Near each end of its track, a rail carriage must slow down when an inductive switch passes over a steel flag. Design the holder that carries this switch on the carriage's side frame.

The switch has an M18 x 1 thread, 40 mm long under its hexagon, and weighs 80 g. Its sensing face must lie level with the rail head. Its axis stands 53 mm out from the frame's flat outer face, over the flag's middle. The flag's top lies 5 mm below the rail head, and the switch senses up to 8 mm.

A turning pinion passes 80 mm from the frame's face. The frame plate's front edge lies 30 mm ahead of the switch's axis. Expect vibration, grease and scale. Twelve are needed a year.

With 40 mm of thread and the face at rail-head level, the hexagon must seat 40 mm above the rail head. That fixes the bracket's top.

A flat piece of 12 mm S235, cut from plate, is enough for an 80 g switch. It is welded edge-on to the frame, so nothing can shake loose except the switch itself, and a lock nut secures that. I tap the hole M18 x 1, so the 5 mm gap to the flag can be widened by turning the switch up, 1 mm a turn, as the wheels wear and the frame sinks. It can't be made smaller, because the hexagon already seats.

The hole lies 53 mm out. The plate ends at 74 mm, which leaves 12 mm of steel beyond the thread and 6 mm to the pinion. A width of 50 mm puts 25 mm ahead of the axis, inside the 30 mm of frame plate there, so the weld runs along the whole edge.

The model, in build123d:

```python
"""Switch bracket.

x runs outward from the frame's outer face, y rearward from the switch's axis, and z up from the bracket's underside,
which lies 28 above the rail head. SWITCH_AT counts from the track's middle, the carriage's front and the rail head.
"""

from build123d import *

GAUGE = 3100
SWITCH_D = 18
SWITCH_AT = (1833, 4080, 40)
SWITCH_BRACKET = (74, 50, 12)
FRAME_W = 460
FRAME_OUT = (GAUGE + FRAME_W) / 2


def holes(d, *points, plane=Plane.XY):
    """Through holes, square to the plane. A tapped hole has its thread's major diameter."""
    with Locations(plane), Locations(*points):
        Hole(d / 2)


with BuildPart() as part:
    Box(*SWITCH_BRACKET, align=(Align.MIN, Align.CENTER, Align.MIN))
    holes(SWITCH_D, (SWITCH_AT[0] - FRAME_OUT, 0))

result = part.part
```
